This pinion drives the output gear of a robot's wrist joint. One design has to serve two joints.

- Output gears: 95 teeth at 142.5 mm centre distance on one joint, 82 teeth at 126.25 mm on the other. Both are module 2.5, 20° pressure angle, 35 mm wide, from 2 to 37 mm above the casing pad. The pinion has 19 teeth. Backlash is 0.1 mm, shared equally.
- It turns on a 20 mm axle in two needle cages, 20 × 28 × 25 mm, rated 30.5 kN each, running directly on the part.
- Thrust washers bound it at 1 and 57.2 mm.
- A driving wheel with a 40 mm bore, from 38 to 56.5 mm, must be carried permanently. It has 97 teeth of module 1.5, 20° pressure angle; on the 82-tooth joint it is driven on the side opposite the output gear.
- Worst torque: 348 N m for seconds; 162 N m without end. Gear oil.
- No grinding of tooth flanks.
- 3,000 a year, two per robot.

At 348 N m the teeth push with 348 / 0.02375 = 14.7 kN. Over the 35 mm of contact, root bending is 14,700 / (35 × 2.5 × 0.314) = 535 MPa, which asks for a carburised steel: 16MnCr5. With the 20° pressure angle that is 15.6 kN on the axle from the output gear. The driving wheel adds its own push, 348 / 0.07275 = 4.8 kN along its pitch circle. On the 82-tooth joint the two tangential forces add and the radial ones oppose, so the axle bears 19.8 kN in all. About 12.3 kN falls on the cage nearer the output gear and 8.1 kN on the other, both well under 30.5 kN.

The teeth run from 1 to 38 mm, 1 mm past the output gear at each side. Their end face is also the shoulder for the driving wheel, so no collar is needed. The wheel presses onto a 40.02 mm hub and is laser welded there before hardening.

Between the 28 mm needle races and the tooth roots, 6.6 mm of wall remains. A rib of 24 mm bore separates the cages. The races are ground after hardening; the teeth stay as hobbed, with backlash to take the distortion.

CAD program (build123d, mm):

```python
"""Second lay pinion."""

import math
from typing import NamedTuple
from build123d import *

STOCK = 3  # machining allowance on castings
LEAD_IN = 0.8  # chamfer at the mouth of every seat
PITCH = {2.5: 0.45, 3: 0.5, 4: 0.7, 5: 0.8, 6: 1, 8: 1.25, 10: 1.5, 12: 1.75, 16: 2, 20: 1.5, 24: 3}  # M20 is the oil plugs' fine thread
DRILL_POINT = 140


def polar(radius, angle, centre=(0, 0)):
    return centre[0] + radius * math.cos(math.radians(angle)), centre[1] + radius * math.sin(math.radians(angle))


def drawn_in(outline, inset):
    return [(a, b, radius - inset) for a, b, radius in outline]


def point(axis, level, spot=(0, 0)):
    a, b = spot[:2]
    return Vector({"X": (level, a, b), "Y": (a, level, b), "Z": (a, b, level)}[axis[-1]])


def sign(way):
    return -1 if way[0] == "-" else 1


def stand(way, level, spot=(0, 0), turn=0):
    """The place on a face that looks along way, with z out of the face."""
    return Plane(point(way, level, spot), x_dir=point(way, 0, polar(1, turn)), z_dir=point(way, sign(way))).location


class Facing(NamedTuple):
    """A milled flat. Metal stands up to height over it, and no further than band in from the outline."""
    way: str
    level: float
    outline: list
    height: float = STOCK + 1
    band: float = 0
    cutter: float = 63


class Bore(NamedTuple):
    """A round seat with a lead-in, opened from its cored diameter."""
    way: str
    level: float
    centre: tuple
    d: float
    depth: float
    cored: float = 0


class Groove(NamedTuple):
    """A milled groove for a seal, along the inside of the outline."""
    way: str
    level: float
    outline: list
    wide: float
    depth: float
    cutter: float = 6


class Holes(NamedTuple):
    """Drilled, tapped or reamed holes; seat is the diameter and height of a counterbore over them."""
    way: str
    level: float
    spots: list
    d: float
    depth: float
    kind: str = "drill"
    seat: tuple = ()
    tip: float = DRILL_POINT


class Stage(NamedTuple):
    """A pair of spur gears."""
    module: float
    pinion: int
    wheel: int
    backlash: float

    def teeth(self, count, start, end):
        return self.module, count, start, end, self.backlash / 2

    @property
    def distance(self):
        return self.module * (self.pinion + self.wheel) / 2

    @property
    def ratio(self):
        return self.wheel / self.pinion

    @property
    def pinion_tip(self):
        return self.module * (self.pinion / 2 + 1)

    @property
    def wheel_tip(self):
        return self.module * (self.wheel / 2 + 1)


class Round(NamedTuple):
    """A turned piece along z: steps of (diameter, from, to) outside and inside, its teeth (module, count, from, to, thinning) and a cone (z, rise, length) in place of one chamfer."""
    outer: list
    inner: list = []
    teeth: tuple = ()
    edge: float = 0.5
    cone: tuple = ()


STAGE_5 = Stage(2.5, 19, 82, 0.1)
NEEDLE_CAGE = (20, 28, 25)
LAY_START = 1
LAY_END = 57
SECOND_HUB = 40
HUB_FIT = 0.02
RACE = NEEDLE_CAGE[1]
SECOND_PINION = Round([(2 * STAGE_5.pinion_tip, LAY_START, 38), (SECOND_HUB + HUB_FIT, 38, LAY_END)], [(RACE, LAY_START, 26.3), (24, 26.3, 31.7), (RACE, 31.7, LAY_END)], STAGE_5.teeth(STAGE_5.pinion, LAY_START, 38))


def sheet_plane(axis, level=0):
    return {"X": Plane.YZ.offset(level), "Y": Plane.XZ.offset(-level), "Z": Plane.XY.offset(level)}[axis[-1]]


def blended(points, radii):
    """Lines through the points, each inner corner rounded by its radius."""
    edges, last = [], points[0]
    for before, corner, after, radius in zip(points, points[1:], points[2:], radii[1:]):
        back, on = (before - corner).normalized(), (after - corner).normalized()
        half = math.radians(back.get_angle(on)) / 2
        start, end = (corner + way * (radius / math.tan(half)) for way in (back, on))
        edges.append(Edge.make_line(last, start))
        if radius:
            edges.append(Edge.make_three_point_arc(start, corner + (back + on).normalized() * (radius / math.sin(half) - radius), end))
        last = end
    return edges + [Edge.make_line(last, points[-1])]


def polygon(profile):
    closed = [*profile, profile[0]]
    return Face(Wire(blended([Vector(*p[:2]) for p in closed], [sum(p[2:]) for p in closed])))


def wraps(outline):
    """For each circle of an outline: centre, radius, the angle at which the band meets it and the angle that it wraps."""
    if len(outline) == 1:
        return [(outline[0][:2], outline[0][2], 0, 360)]
    pairs = list(zip(outline, [*outline[1:], outline[0]]))
    if sum(p[0] * q[1] - p[1] * q[0] for p, q in pairs) < -1e-6:
        return wraps(outline[::-1])
    leaves = [math.degrees(math.atan2(q[1] - p[1], q[0] - p[0]) - math.acos((p[2] - q[2]) / math.dist(p[:2], q[:2]))) for p, q in pairs]
    return [(c[:2], c[2], leaves[k - 1], (leaves[k] - leaves[k - 1]) % 360 - 360 * (c[2] < 0)) for k, c in enumerate(outline)]


def band(outline, inset=0):
    """The face inside an outline."""
    if len(outline) == 1:
        return Face(Wire.make_circle(outline[0][2] - inset, Plane((*outline[0][:2], 0))))
    arcs = [[polar(r - inset, start + sweep * t, centre) for t in (0, 0.5, 1)] for centre, r, start, sweep in wraps(outline)]
    return Face(Wire([e for k, arc in enumerate(arcs) for e in (Edge.make_line(arcs[k - 1][2], arc[0]), Edge.make_three_point_arc(*arc))]))


def prism(axis, outline, start, end, inset=0):
    """An outline extruded from one level to another."""
    with BuildPart() as body:
        with BuildSketch(sheet_plane(axis, start)) as sketch:
            add(band(outline, inset))
        extrude(sketch.sketch, abs(end - start), dir=point(axis, end - start).normalized())
    return body.part


def turned(axis, profile, centre=(0, 0)):
    """A profile revolved about a line along the axis."""
    along, across = point(axis, 1), point(axis, 0, (0, -1))
    with BuildPart() as body:
        with BuildSketch(Plane(point(axis, 0, centre), x_dir=across, z_dir=across.cross(along))) as sketch:
            add(polygon(profile))
        revolve(sketch.sketch, Axis(point(axis, 0, centre), along))
    return body.part


def drilled_depth(holes):
    """How deep the drill's full diameter goes."""
    return holes.depth + {"drill": 0, "jig ream": 0, "ream": 1.5, "tap": 2 * PITCH.get(holes.d, 0)}[holes.kind]


def drill_size(holes):
    return holes.d - {"drill": 0, "jig ream": 0, "ream": 0.2 if holes.d <= 13 else 0.25, "tap": PITCH.get(holes.d, 0)}[holes.kind]


def chips(cut):
    """The room that a machined feature takes."""
    out = sign(cut.way)
    if isinstance(cut, Facing):
        return [prism(cut.way, cut.outline, cut.level, cut.level + out * cut.height)]
    if isinstance(cut, Groove):
        return [flat_piece(cut.way, cut.level, cut.depth, cut.outline, [drawn_in(cut.outline, cut.wide)])]
    r = cut.d / 2
    if isinstance(cut, Bore):
        profile, spots = [(0, 0), (r + LEAD_IN, 0), (r, -LEAD_IN), (r, -cut.depth), (0, -cut.depth)], [cut.centre]
    else:
        core, deep, spots = drill_size(cut) / 2, drilled_depth(cut), cut.spots
        mouth = [(0, cut.seat[1]), (cut.seat[0] / 2, cut.seat[1]), (cut.seat[0] / 2, 0), (r, 0)] if cut.seat else [(0, 1), (r, 1)]
        below = [(core, -cut.depth), (core, -deep)] if core < r else []
        profile = [*mouth, (r, -cut.depth), *below, (0, -deep - core / math.tan(math.radians(cut.tip / 2)))]
    tool = turned("Z", profile)
    return [tool.moved(stand(cut.way, cut.level, spot)) for spot in spots]


def machine(cuts):
    """Takes the machined features out of the piece being built."""
    for cut in cuts:
        if isinstance(cut, Facing):
            add(chips(cut), mode=Mode.SUBTRACT)
    for kind in (Bore, Groove, Holes):
        if rooms := [room for cut in cuts if isinstance(cut, kind) for room in chips(cut)]:
            add(rooms, mode=Mode.SUBTRACT)


def stepped(steps, edge, outside=True, cone=()):
    """The (radius, z) line of a stepped shaft or bore, with each proud corner chamfered."""
    out, line = 1 if outside else -1, []
    for k, (d, start, end) in enumerate(steps):
        for z, way, other in ((start, 1, steps[k - 1][0] if k else None), (end, -1, steps[k + 1][0] if k + 1 < len(steps) else None)):
            proud = other is None or out * (d - other) > 0
            rise, length = cone[1:] if cone[:1] == (z,) else (edge, edge)
            line += [(d / 2 - out * rise, z), (d / 2, z + way * length)][::way] if proud else [(d / 2, z)]
    return line


def round_lines(piece):
    """The outer and the inner line of a turned piece, both rising in z."""
    low, high = piece.outer[0][1], piece.outer[-1][2]
    inner = stepped(piece.inner, piece.edge, False) or [(0, low), (0, high)]
    if inner[0][1] > low:
        inner = [(0, low), (0, inner[0][1]), (inner[1][0], inner[0][1]), *inner[2:]]
    return stepped(piece.outer, piece.edge, cone=piece.cone), inner


def gear_face(module, count, thinning):
    """Involute teeth of 20 degrees, the first one on +x."""
    pitch, angle = module * count / 2, math.radians(20)
    base, root, tip = pitch * math.cos(angle), pitch - 1.25 * module, pitch + 1.05 * module
    involute = lambda r: math.tan(math.acos(base / r)) - math.acos(base / r)
    half = lambda r: math.degrees((math.pi / 2 - thinning / module) / count + involute(pitch) - involute(max(r, base)))
    arcs, edges = [(base, (2 * base + pitch) / 3, pitch), (pitch, (pitch + tip) / 2, tip)] if base > root else [(root, pitch, tip)], []
    for k in range(count):
        mid, step = 360 * k / count, 360 / count
        flank = lambda r, side: polar(r, mid + side * half(r))
        edges += [Edge.make_three_point_arc(*[flank(r, side) for r in radii]) for radii in arcs for side in (-1, 1)]
        edges += [Edge.make_line(flank(tip, -1), flank(tip, 1)), Edge.make_line(flank(root, 1), polar(root, mid + step - half(root)))]
        if base > root:
            edges += [Edge.make_line(flank(root, side), flank(base, side)) for side in (-1, 1)]
    return Face(Wire(edges))


def flat_piece(way, level, thick, outline, openings=(), screws=()):
    """A plate or gasket whose outer face lies at level."""
    with BuildPart() as plate:
        with BuildSketch(sheet_plane(way, level)):
            add(band(outline))
            for opening in openings:
                add(band(opening), mode=Mode.SUBTRACT)
            for bolting in screws:
                with Locations(*bolting.spots):
                    Circle(bolting.hole / 2, mode=Mode.SUBTRACT)
        extrude(amount=thick, dir=point(way, -sign(way)))
    return plate.part


sizes = SECOND_PINION
cuts = ()

outer, inner = round_lines(sizes)
with BuildPart() as piece:
    with BuildSketch(Plane.XZ):
        Polygon(*outer, *inner[::-1], align=None)
    revolve(axis=Axis.Z)
    if sizes.teeth:
        module, count, start, end, thinning = sizes.teeth
        with BuildSketch(Plane.XY.offset(start)):
            Circle(module * (count / 2 + 3))
            add(gear_face(module, count, thinning), mode=Mode.SUBTRACT)
        extrude(amount=end - start, mode=Mode.SUBTRACT)
    machine(cuts)

result = piece.part
```
